An air cylinder with an oblong bore needs a seal for each end of its piston. The bore is 31.7 x 17.6 mm with full-round sides. The seal's seat follows the same outline 3 mm further in and is 5.5 mm long, between a shoulder on the piston's side and a bolted retainer on the chamber's side. The shoulder guides the piston in the bore with 0.15 mm of play all round.

Measure across from the middle of the flat roof. A sealing band is let in flush there, its body 7.9 mm wide and its feathered edges ending at ±5.6 mm. At 8 bar the middle of the band bows 0.3 mm away from the seal, which has to follow it.

Pressure comes from the chamber's side only, 2 to 8 bar, with cushion peaks near 26 bar. The bore is greased and speed reaches 2 m/s. It should last two million double strokes at -10 to 60 °C. 4,000 a year.

Pressure comes from one side, so a lip seal fits: it presses lightly at 2 bar and harder as the pressure rises. No standard ring suits this bore and its band, so it is moulded to shape, in polyurethane for wear.

The lip opens toward the chamber and stands 0.6 mm proud of the bore when free. The section is 3.75 mm high there and has 3 mm of room, a squeeze of a fifth. The inner side is 0.15 mm smaller than the seat, so the seal grips it. Away from the band only the lip should rub. The seat spreads the heel by 0.15 mm and the piston's play can take another 0.15 mm, so that a heel drawn 0.3 mm inside the bore could touch. It is drawn 0.45 mm inside, which leaves 0.15 mm clear at worst.

Along the roof the lip has a bulge 0.3 mm high over the band's 7.9 mm body, to follow it when it bows. Under each feathered edge of the band, a block 2 mm wide stiffens the lip where it crosses the joint. The mould is parted and gated at the heel, which leaves the sealing edge free of flash.

The part in CadQuery (millimetres):

```python
"""Piston seal. A U-cup, drawn free, with a bulge that follows the band's bow and a stiffener under each of the band's feathered edges.

x runs from the heel toward the chamber, y = 0 is the middle of the roof, and the bore's roof lies at z = 28.8.
"""

import cadquery as cq

BORE_W, BORE_H, BORE_Z = 31.7, 17.6, 20  # oblong of 491 mm2
BORE_R, BORE_FLAT, BORE_TOP = BORE_H / 2, BORE_W - BORE_H, BORE_Z + BORE_H / 2
SEAT_W = 8.4
SEAT_MOUTH = 11.2
INNER_W = SEAT_MOUTH
INNER_BODY = SEAT_W - 0.5
BAND_BOW = 0.3  # the band's middle rises by this at 8 bar
SUPPORT_X = 61
NOSE_X, NOSE_INSET = 66.5, 3
LIP_X = 4.8
LIP_SQUEEZE = 0.6
HEEL_INSET = 0.45  # the seat's spread and the piston's play take up to 0.3 of it
SIDES = (-1, 1)


def oval_ring(section):
    """A section, drawn as (x, radius), led round the bore's outline."""
    plane = cq.Plane((0, BORE_FLAT / 2, BORE_Z), (1, 0, 0), (0, 1, 0))
    start = cq.Workplane(plane).placeSketch(section)
    half = start.revolve(180, (0, 0, 0), (1, 0, 0)).union(start.extrude(-BORE_FLAT))
    return half.union(half.rotate((0, 0, BORE_Z), (1, 0, BORE_Z), 180))


seat, width, lip = BORE_R - NOSE_INSET - 0.15, NOSE_X - SUPPORT_X, BORE_R + LIP_SQUEEZE
section = (
    cq.Sketch()
    .polygon([
        (0, seat),
        (width, seat),
        (width, seat + 1.2),
        (2, seat + 1.3),
        (2, BORE_R - 1.1),
        (LIP_X, lip - 0.8),
        (LIP_X, lip),
        (0, BORE_R - HEEL_INSET),
        (0, seat),
    ])
    .vertices(cq.selectors.BoxSelector((1.9, 0, -1), (2.1, BORE_R, 1)))
    .fillet(0.3)
)

base = BORE_TOP - HEEL_INSET
bow = (
    cq.Workplane("YZ")
    .moveTo(-INNER_BODY / 2, base)
    .threePointArc((0, base + BAND_BOW), (INNER_BODY / 2, base))
    .lineTo(0, base - BAND_BOW)
    .close()
)
rise = cq.Vector(LIP_X, 0, LIP_SQUEEZE + HEEL_INSET)
bulge = cq.Solid.extrudeLinear(cq.Face.makeFromWires(bow.val()), rise)

stiffeners = (
    cq.Workplane("YZ")
    .workplane(offset=1)
    .pushPoints([(s * (INNER_W / 2 - 0.3), BORE_TOP - 1.3) for s in SIDES])
    .rect(2, 1.8)
    .extrude(3)
)

result = oval_ring(section).union(cq.Workplane(obj=bulge)).union(stiffeners)
```
